We need the underside of a four-rotor toy, 100,000 a year. Datum: craft centre, nose -y, ground z 0, mm.

- Lid: meets it at z 25; 3.3 spigots drop 1 deep at (0, -55), (0, 38), (±28, -33), (±26, 25.5).
- Four drive frames, 117.5 out diagonally: eyes 3.3 x 1, 15.2 outboard and 24 inboard of the rotor axis; a 23.8 ring, underside z 23; a 12 mm leg 12.65 inboard and a 6 mm tower on the axis pass down.
- Battery box: seats at (±17.2, 4), z 15.
- Hatch: 25.4 wide from y -37.4, pins 2.2 thick at y 29.5, z 10.7, out to x ±14.7; its ribs reach z 9.2. Its sprung latch, 7 wide, hooks forward over the floor to y -39, z 12.15; the latch's tab hangs to z 9.7.
- Cell: 25 wide, front end at y -17.2; a sponge at the rear of the box, squeezed from 5 to 3.3, pushes it forward; must stay in if the hatch opens.
- Lamp lenses, 12 x 5.1 along the arms, at (±46.5, 46.3) and (±46, -48.5); headlamps at (±15.6, -55.5), z 28.
- Switch knob: right side, y -7, z 23.8.
- Two pairs of 0.6 leads per arm.

Screws: 1.4 x 5, from below. The 100 g craft may land on its belly.

This piece carries every other one, so it is a single ABS moulding with 0.9 walls and a flat parting at z 25. ABS also takes the cement for the lenses.

Each screw gets a pillar or, at the arms' ends, a lug, at least 5.3 across. A 3.4 well from below takes the head, and 1 mm of floor is left under a 3.5 nest for the spigot or eye.

The hatch's ribs reach z 9.2, so two blisters round its pins and a bump at y -46.5 go down to 8.6 and meet the ground first. The blisters' troughs are open upward, so the pins drop in from inside and the box closes them.

Two ledges lap the cell's front corners by 0.9 and, with the sponge behind it, hold it when the hatch is open. Cross ribs in the arms stiffen them, and their 1.1 slots hold the leads below the joint, clear of the closing lid. Tabs along the rim reach behind the lid's wall and keep the thin edges flush.

The part in build123d (millimetres):

```python
"""Lower shell."""

import functools
import math
from build123d import *

ROTOR_R = 117.5  # from the middle to a rotor axis
SEAM = 25  # height of the joint between the shells
WALL = 0.9
DRAFT = 0.7
ARMS = {"rear left": 45, "rear right": 135, "front right": 225, "front left": 315}
SPIN = (1, -1, 1, -1)  # 1: that rotor turns anticlockwise, seen from above
WAIST = (-1, 1, -1, 1)  # the side of each arm (its y) that faces the fuselage's waist
HAND_DOT = 2.2  # a raised dot under each clockwise propeller and under its arm
PLAN = [(0, -67), (9, -66.6), (16.3, -65), (19.9, -61), (21.6, -53), (23, -42), (24.2, -28), (24.5, -13), (24.2, 3), (23, 19), (20.8, 31), (16.8, 40.7), (9.3, 45.7), (0, 47)]
BACK = [(SEAM, -67, 47, 24.5), (28, -66.2, 46.7, 24.3), (31, -64.8, 46, 23.9), (33.5, -62.8, 45, 23.1), (35.5, -60.2, 43.5, 21.7), (36.8, -55.8, 41, 19.5), (37.6, -50, 38, 16.2), (38, -44, 34, 12)]
BELLY_Z = 11
BELLY = [(SEAM, -67, 47, 24.5), (22, -65.8, 46.8, 24), (18.5, -63, 46.2, 22.9), (15.3, -58.8, 45.4, 21.5), (13, -54, 44.4, 20.1), (11.6, -49.5, 43.3, 18.8), (BELLY_Z, -45, 42, 17.5)]
FRONT_ROOT = [(16.5, -57, 19.5, -3, 35.6, 14.2), (19.8, -54.5, 22.7, -7, 35.4, 14), (21.6, -51.3, 24.3, -11, 34.6, 14.6), (23.4, -48.9, 26, -14.6, 34, 15.1), (25.7, -47.6, 28.4, -18.1, 33.6, 15.5), (28.6, -47.7, 31.8, -21.9, 33.3, 15.9), (32.4, -49.9, 37, -27.2, 33.1, 16.3), (37.5, -53.5, 44.5, -34.7, 33, 16.9), (43.5, -57.8, 52.5, -42.6, 32.8, 17.7), (50, -62.6, 60, -50, 32.6, 18.4)]
REAR_ROOT = [(22.6, -2, 13.5, 41, 35.4, 14), (24.2, 2.3, 16, 39.6, 34.6, 14.6), (25.8, 6, 18.5, 38.7, 34, 15.1), (28, 9.7, 21, 38.8, 33.6, 15.5), (31.2, 13.9, 24.2, 40.2, 33.3, 15.9), (36.4, 20.2, 28.6, 43.4, 33.1, 16.3), (44, 29.2, 35, 48.7, 33, 16.9), (52.5, 39.5, 42.3, 54.9, 32.8, 17.7), (60.9, 49.4, 49.4, 60.9, 32.6, 18.4)]
NECK = [(87, 7.5, 32.7, 19.1), (94, 7.3, 32.7, 19.8), (100, 7.8, 32.6, 20.5), (105, 8.5, 32.4, 21), (110, 8.9, 32.2, 21.4)]  # radius, half width, ridge, keel
RIDGE = [(1, 0), (0.96, 0.24), (0.86, 0.47), (0.67, 0.67), (0.43, 0.82), (0.21, 0.92), (0, 1)]  # the halves meet in a crease
KEEL = [(1, 0), (0.96, 0.27), (0.87, 0.53), (0.71, 0.75), (0.5, 0.9), (0.26, 0.98), (0, 1)]
POD_R, POD_TIP_R, POD_TIP = 13.4, 6.5, 14.1
DECK, POD_FLOOR = 34, 20.2
POD_TOP = [(0, SEAM), (0.2, 32.2), (1.7, DECK)]
POD_BOTTOM = [(0, SEAM), (0.15, 21.4), (1.1, POD_FLOOR)]
LUG_X, LUG_D, LUG_Z = 15.2, 5.7, (21.2, 29.5)
HEADLAMP = (15.6, -55.5)
HEADLAMP_Z = 28
ARM_LAMPS = [(46.5, 46.3, 45), (-46.5, 46.3, 135), (-46, -48.5, 221), (46, -48.5, 319)]  # x, y, heading
LENS_L, LENS_W, LENS_Z, LENS_SEAT = 12, 5.1, 16.4, 20.5
SCREW_D = 1.4
BOSS_D, SPIGOT, SEAT_D, HEAD_ROOM, SEAT_FLOOR = 3.3, 1, 5.3, 3.4, 1
BODY_BOSSES = [(0, -55), (0, 38), (28, -33), (-28, -33), (26, 25.5), (-26, 25.5)]
NECK_X = -24
RIB_AT = ((52, 20.5, 30.3), (79, 22.3, 30))  # radius, top of the lower rib, bottom of the upper one
SEAM_TAB, SEAM_TAB_PLAY = (1.7, 1.8), 0.1  # from the wall, and past the seam
ARM_TABS = {-1: (57, 84), 1: (70, 97)}  # radii, in the lower and the upper shell
HULL_TABS = [((10, -50), -90), ((0, 1), 0), ((10, 30), 90)]  # in the lower shell: seen from this point, on this heading
COMB_SLOT = 1.1
WIRE_Z = 23.3
MOTOR_LANE, LAMP_LANE, NECK_LANE = 2.8, 0.2, 3.3  # from the arm's middle
MODULE = 0.3
PINION_TEETH = 14
GEAR_TEETH = 70
MESH_PLAY = 0.05
MOTOR_X = -MODULE * (PINION_TEETH + GEAR_TEETH) / 2 - MESH_PLAY
RING_H = 2
RING_GRIPS = [(0, 12.2), (0, -12.2)]  # the ring lies between ribs of both shells here, so that the pod frame cannot roll
FLOOR = BELLY_Z + WALL
HINGE_Y, PIN_D, PIN_L, PIN_PLAY = 29.5, 2.2, 2, 0.1
HINGE_Z = FLOOR - PIN_PLAY - PIN_D / 2  # just outside the belly, so that the door folds right back
BARB = 1
OPENING_W, OPENING_Y = 25.8, (-38, HINGE_Y + PIN_D / 2 + 0.2)
BAY_Y = (OPENING_Y[0] - BARB - 0.4, OPENING_Y[1] + 0.3)
SKID_X = 5.6
SKID_W = 1.4
SKID_H = 1.8
BUMP_Y, BUMP_D, BUMP_Z = -46.5, 5, HINGE_Z - PIN_D / 2 - PIN_PLAY - WALL  # with the hinge's two blisters it takes belly landings off the door
BOX_BOSSES = [(17.2, 4), (-17.2, 4)]
BOX_SEAT = 15
PAD = (22, 8, 5)
PAD_SQUEEZE = 1.7
CELL = (25, 45, 8)  # an 802543 pouch with its protection board
CELL_Y = BAY_Y[1] - PAD[2] + PAD_SQUEEZE - CELL[1] / 2
CELL_FRONT = CELL_Y - CELL[1] / 2
LEDGE_W, LEDGE_L, LEDGE_LAP = 2.6, 3, 0.9  # the pad pushes the cell's front corners over two ledges, which keep it in should the door open
BOARD_Z = 26
SWITCH_AT = (-20, -7)
SWITCH_CASE = (4.4, 8.6, 4.4)
SWITCH_TRAVEL = 2
KNOB = 2


def sunk(grid, depth, closed):
    """A grid of points on a skin, each moved by depth along the skin's normal."""

    def run(a, p, b):
        return b - a if p in (a, b) else (p - a).normalized() + (b - p).normalized()

    def normal(i, j):
        row, last = grid[i], len(grid[i]) - 1
        a, b = (row[j - 1], row[(j + 1) % len(row)]) if closed else (row[max(j - 1, 0)], row[min(j + 1, last)])
        return run(a, row[j], b).cross(run(grid[max(i - 1, 0)][j], row[j], grid[min(i + 1, len(grid) - 1)][j])).normalized()

    return [[p + normal(i, j) * depth for j, p in enumerate(row)] for i, row in enumerate(grid)]


@functools.cache
def hull(side, depth=0):
    """The fuselage above (1) or below (-1) the seam, lofted through its waterlines; depth: so far under its skin."""
    lines = BACK if side > 0 else BELLY
    ring = PLAN + [(-x, y) for x, y in PLAN[-2:0:-1]]
    _, nose, tail, half = lines[0]
    grid = [[Vector(x * w / half, a + (y - nose) * (b - a) / (tail - nose), z) for x, y in ring] for z, a, b, w in lines]
    if depth:
        grid = sunk(grid, -side * depth, True)
        grid[0] = [Vector(p.X, p.Y, SEAM - side * depth / 2) for p in grid[0]]
        grid[-1] = [Vector(p.X, p.Y, lines[-1][0] - side * depth) for p in grid[-1]]
    steps = [0]
    for p, q in zip(ring, ring[1:] + ring[:1]):
        steps.append(steps[-1] + math.dist(p, q))
    return Solid.make_loft([Wire([Edge.make_spline(row, periodic=True, parameters=steps)]) for row in grid])


def vault(rows, profile, base, depth, crease=False):
    """A loft of upright arches that stand on z = base, round or creased at the top; a row is (one foot, the other foot, crown)."""
    shape = profile + [(-across, up) for across, up in profile[-2::-1]]
    side = math.copysign(1, rows[0][2] - base)
    grid = [[(Vector(*a) * (1 + s) + Vector(*b) * (1 - s)) / 2 + Vector(0, 0, base + (crown - base) * up) for s, up in shape] for a, b, crown in rows]
    if depth:
        inner = sunk(grid, side * depth, False)
        for row in inner:
            row[0], row[-1] = (Vector(p.X, p.Y, base - side * depth / 3) for p in (row[0], row[-1]))
        for k in (0, -1):  # the buried ends stay flat
            end = Plane(origin=grid[k][0], z_dir=(grid[k][-1] - grid[k][0]).cross(Vector(0, 0, 1)))
            inner[k] = [p.project_to_plane(end) for p in inner[k]]
        grid = inner
    spans = (slice(len(profile)), slice(len(profile) - 1, None)) if crease else (slice(None),)
    return Solid.make_loft([Wire([*(Edge.make_spline(row[span], parameters=list(range(len(row[span])))) for span in spans), Edge.make_line(row[-1], row[0])]) for row in grid])


def polar(r, angle, across=0):
    c, s = math.cos(math.radians(angle)), math.sin(math.radians(angle))
    return (r * c - across * s, r * s + across * c)


@functools.cache
def arms(side, depth=0):
    left = []
    for root, angle in ((REAR_ROOT, ARMS["rear left"]), (FRONT_ROOT, ARMS["front left"])):
        rows = [(r[:2], r[2:4], *r[4:]) for r in root] + [(polar(r, angle, -w), polar(r, angle, w), *z) for r, w, *z in NECK]
        left.append(vault([(a, b, ridge if side > 0 else keel) for a, b, ridge, keel in rows], RIDGE if side > 0 else KEEL, SEAM, depth, side > 0))
    return left + [arm.mirror(Plane.YZ) for arm in left]


def teardrop(big, small, apart, z=0):
    """Two circles, at the origin and at x = -apart, and their tangents."""
    s = (big - small) / apart
    c = math.sqrt(1 - s * s)
    a, b, d, e = (-big * s, big * c, z), (-apart - small * s, small * c, z), (-apart - small * s, -small * c, z), (-big * s, -big * c, z)
    return Wire([Edge.make_three_point_arc(e, (big, 0, z), a), Edge.make_line(a, b), Edge.make_three_point_arc(b, (-apart - small, 0, z), d), Edge.make_line(d, e)])


def pod(side, depth=0):
    (_, z0), (i1, z1), (i2, z2) = POD_TOP if side > 0 else POD_BOTTOM
    rows = [(depth, z0 - side * depth / 4), (i1 + depth, z1 - side * depth * 0.38), (i2 + depth * 0.47, z2 - side * depth)]
    return Solid.make_loft([teardrop(POD_R - i, POD_TIP_R - i, POD_TIP, z) for i, z in rows], ruled=True)


PODS = [Rot(0, 0, angle) * Pos(ROTOR_R, 0, 0) for angle in ARMS.values()]
LAMPS = [Pos(x, y) * Rot(0, 0, heading) for x, y, heading in ARM_LAMPS]
HEADLAMPS = [(HEADLAMP[0], HEADLAMP[1]), (-HEADLAMP[0], HEADLAMP[1])]
LEDGES = [(side * OPENING_W / 2, CELL_FRONT + LEDGE_LAP - LEDGE_L / 2) for side in (1, -1)]


def peg(d, tip, root, draft=DRAFT):
    """A boss, pin or core pin along z: d across at its tip, wider toward its root."""
    wide = d + 2 * abs(root - tip) * math.tan(math.radians(draft))
    base = Plane(origin=(0, 0, tip), z_dir=(0, 0, root - tip), x_dir=(1, 0, 0))
    return Solid.make_cone(d / 2, wide / 2, abs(root - tip), base) if draft else Solid.make_cylinder(d / 2, abs(root - tip), base)


def seat(d, floor, mouth, lead=0.3):
    """A parallel bore with a lead-in chamfer at its mouth."""
    return peg(d, floor, mouth, 0) + peg(d, mouth - math.copysign(lead, mouth - floor), mouth, 40)


def rib(length, width, tip, root, draft=DRAFT):
    """A rib, length along x: its size at the tip, wider toward its root."""
    more = 2 * abs(root - tip) * math.tan(math.radians(draft))
    return Solid.make_loft([Wire.make_rect(length + m, width + m, Plane.XY.offset(z)) for m, z in ((0, tip), (more, root))], ruled=True)


def upright(face, z0, z1):
    return Solid.extrude(Pos(0, 0, z0) * face, (0, 0, z1 - z0))


@functools.cache
def tab_places(side):
    """On the inside of the upper (1) or lower (-1) shell's rim: x points away from the wall, z to the other shell"""
    sights = [(room, polar(r, ARMS[name]), ARMS[name] + turn) for room, name in zip(arms(side, WALL), ("rear left", "front left")) for r in ARM_TABS[side] for turn in (90, -90)]
    if side < 0:
        sights += [(hull(side, WALL), start, angle) for start, angle in HULL_TABS]
    places = []
    for room, start, angle in sights:
        way = Vector(polar(1, angle))
        point, normal = max(room.find_intersection_points(Axis((*start, SEAM), way)), key=lambda hit: hit[0].dot(way))
        places += [Plane(origin=(hand * point.X, point.Y, SEAM), x_dir=(-hand * normal.X, -normal.Y, 0), z_dir=(0, 0, -side)).location for hand in (1, -1)]
    return places


def tab_root():
    """The gusset that carries a seam tab on its own shell's wall."""
    return Pos(SEAM_TAB[0] / 2 - 0.5, 0) * rib(SEAM_TAB[0] + 1, WALL, 0, -11)


def tab_tip():
    """The part of a tab past the seam; its slant leads the other wall in."""
    out, high = SEAM_TAB
    return Solid.make_loft([Pos((x + out - less) / 2, 0, z) * Wire.make_rect(out - less - x, WALL - less) for x, less, z in ((SEAM_TAB_PLAY, 0, 0), (out - 0.8, 0.1, high))], ruled=True)


def lower_seats():
    """Where the screws go in from below, each with the height of its boss."""
    necks = [tuple((place * Pos(NECK_X, 0)).position)[:2] for place in PODS]
    return [(at, SEAM) for at in BODY_BOSSES + necks] + [(at, BOX_SEAT) for at in BOX_BOSSES]


@functools.cache
def lower_body(depth):
    with BuildPart() as whole:
        add(hull(-1, depth))
        add(arms(-1, depth))
        with Locations(*PODS):
            add(pod(-1, depth))
    return whole.part


@functools.cache
def lower_outside():
    with BuildPart() as lug:
        add(peg(LUG_D - 0.1, LUG_Z[0], SEAM))
        fillet(lug.edges().sort_by(Axis.Z)[0], 0.5)
    with BuildPart() as blister:  # holds one of the door's pins
        add(rib(PIN_L + 0.8, PIN_D + 2 * (PIN_PLAY + WALL), BUMP_Z, FLOOR + 0.5))
        fillet(blister.edges().group_by(Axis.Z)[0].filter_by(Axis.X), 1.8)
    edge = OPENING_Y[0]
    with BuildPart() as outside:
        add(lower_body(0))
        with Locations(*PODS), Locations((LUG_X, 0)):
            add(lug.part)
        with Locations(*[(side * (OPENING_W + PIN_L + 1.2) / 2, HINGE_Y) for side in (1, -1)]):
            add(blister.part)
        add(skids([(edge + 0.3, BELLY_Z + 0.4), (edge + 0.3, BELLY_Z - SKID_H), (edge - 1, BELLY_Z - SKID_H), (edge - 6, BELLY_Z + 0.4)]))  # ramps that lift twigs over the latch
        with Locations((0, BUMP_Y)):
            add(peg(BUMP_D, BUMP_Z, FLOOR, 15))
        with Locations(*[place * Pos(NECK_X - 6.5, 0) for place, spin in zip(PODS, SPIN) if spin < 0]):
            add(peg(HAND_DOT, NECK[0][3] - 0.5, NECK[0][3] + 0.6))
    return outside.part


def skids(profile):
    """A pair of ribs along the belly; profile: (y, z)."""
    with BuildPart() as pair:
        with BuildSketch(Plane.YZ):
            Polygon(*profile, align=None)
        extrude(amount=SKID_X + SKID_W, both=True)
        add(Compound([Pos(side * SKID_X, 0) * rib(SKID_W, 100, BELLY_Z - SKID_H, FLOOR, 1) for side in (1, -1)]), mode=Mode.INTERSECT)
    return pair.part


def comb(top, lanes):
    """A cross rib whose middle rises to the seam, with a slot and its lead-in for each pair of leads."""
    low, high, half = min(lanes) - 1.5, max(lanes) + 1.5, COMB_SLOT / 2
    slot = [(half, WIRE_Z - 0.4), (half, SEAM - 0.5), (half + 0.3, SEAM)]
    with BuildPart() as cross:
        with BuildSketch(Plane.YZ):
            Polygon((-12, 14), (12, 14), (12, top), (high + 0.8, top), (high, SEAM), (low, SEAM), (low - 0.8, top), (-12, top), align=None)
            with Locations(*[(lane, 0) for lane in lanes]):
                Polygon(*slot, *[(-y, z) for y, z in slot[::-1]], align=None, mode=Mode.SUBTRACT)
        extrude(amount=1, both=True)
        add(rib(0.8, 22, SEAM, 15), mode=Mode.INTERSECT)
    return cross.part


def comb_lanes(k):
    """For each cross rib of an arm: where the motor's leads cross it, and then the lamp's."""
    return [(WAIST[k] * MOTOR_LANE, WAIST[k] * LAMP_LANE), (0,)]


def lamp_saddle(root):
    """A blade that stands between a headlight LED's legs and cradles its flange."""
    return rib(WALL, 5.8, HEADLAMP_Z + 1.2, root) - peg(3.85, HEADLAMP_Z, HEADLAMP_Z + 1.3, 5)


def lower_spigots():
    """All that stands above the seam."""
    with BuildPart() as spigots:
        with Locations(*tab_places(-1)):
            add(tab_tip())
        with Locations(*HEADLAMPS):
            add(lamp_saddle(SEAM))
    return spigots.part


@functools.cache
def lower_inside():
    """All that the core forms: the room, less bosses, collars and ribs, with the nests of spigots and eyes."""
    with BuildPart() as fittings:
        for at, top in lower_seats():
            with Locations(at):
                add(peg(SEAT_D, top, BELLY_Z))
        with Locations(*LAMPS):
            with BuildSketch(Plane.XY.offset(LENS_SEAT), mode=Mode.PRIVATE) as collar:
                SlotOverall(LENS_L + 2, LENS_W + 2)
            add(Solid.extrude_taper(Pos(0, 0, LENS_SEAT) * collar.sketch_local.face(), (0, 0, -5), -1))
        with Locations(*PODS):
            with Locations(*RING_GRIPS):
                add(rib(0.9, 2, SEAM - RING_H, POD_FLOOR))
            with Locations((NECK_X, NECK_LANE + COMB_SLOT / 2 + 1.5)):  # pinches the motor's leads against the neck boss
                add(rib(0.9, 3, SEAM, POD_FLOOR))
        for k, place in enumerate(PODS):
            for (r, top, _), lanes in zip(RIB_AT, comb_lanes(k)):
                with Locations(place * Pos(r - ROTOR_R, 0)):
                    add(comb(top, lanes))
        with Locations(*tab_places(-1)):
            add([tab_root(), tab_tip()])
        with Locations(*HEADLAMPS):
            add(lamp_saddle(BELLY_Z))
    with BuildPart() as nests:
        for at, top in lower_seats():
            with Locations(at):
                add(seat(BOSS_D + 0.2, top - SPIGOT, top))
        with BuildSketch(Plane.YZ):  # troughs for the door's pins
            with Locations((HINGE_Y, HINGE_Z + 1)):
                SlotCenterToCenter(2, PIN_D + 2 * PIN_PLAY, rotation=90)
        extrude(amount=OPENING_W / 2 + PIN_L, both=True)
        with Locations((0, BUMP_Y)):
            add(peg(BUMP_D - 1.7 * WALL, BUMP_Z + 1.2, FLOOR + 1, 15))
        with Locations(*PODS):
            with Locations((LUG_X, 0)):
                add(peg(BOSS_D + 0.2, SEAM - SPIGOT, SEAM + 0.2))
            for x in (LUG_X - 2, NECK_X + 2):
                with Locations((x, 0)):
                    add(rib(4, 2.6, SEAM - SPIGOT, SEAM + 0.2))
    with BuildPart() as inside:
        add(lower_body(WALL))
        add(fittings.part, mode=Mode.SUBTRACT)
        add(nests.part)
    return inside.part


@functools.cache
def lower_openings():
    """Screw wells and windows, which the cavity forms."""
    lugs = [(tuple((place * Pos(LUG_X, 0)).position)[:2], SEAM) for place in PODS]
    with BuildSketch() as window:
        SlotOverall(LENS_L + 0.1, LENS_W + 0.1)
    with BuildPart() as openings:
        for at, top in lower_seats() + lugs:
            with Locations(at):
                add(peg(HEAD_ROOM, top - SPIGOT - SEAT_FLOOR, BELLY_Z - 0.3))
                add(peg(SCREW_D + 0.2, top - SPIGOT + 0.1, top - SPIGOT - SEAT_FLOOR - 0.1))
        with Locations(*PODS):  # the pod frame's foot and tower pass here
            add(upright(Face(teardrop(10.4, 6.1, -MOTOR_X)), POD_FLOOR - 1.5, POD_FLOOR + 2.6))
        with Locations(*LAMPS):
            add(upright(window.face(), LENS_Z - 1, LENS_SEAT + 0.3))
        with Locations((0, sum(OPENING_Y) / 2)):
            add(rib(OPENING_W, OPENING_Y[1] - OPENING_Y[0], FLOOR + 0.3, BELLY_Z - 3))
        with Locations(*LEDGES):
            add(rib(2 * LEDGE_W, LEDGE_L, BELLY_Z - 3, FLOOR + 0.3), mode=Mode.SUBTRACT)
    return openings.part


def switch_notch(side):
    """The way out for the switch's knob, above (1) or below (-1) the seam, with 0.5 of room round its travel"""
    return Pos(-24, SWITCH_AT[1]) * rib(4, KNOB + 1 + SWITCH_TRAVEL, BOARD_Z - SWITCH_CASE[2] / 2 + side * (KNOB / 2 + 0.5), SEAM - side * 0.2)


with BuildPart() as shell:
    add(lower_outside())
    add(lower_spigots())
    add(lower_inside(), mode=Mode.SUBTRACT)
    add(lower_openings(), mode=Mode.SUBTRACT)
    add(switch_notch(-1), mode=Mode.SUBTRACT)

result = shell.part
```
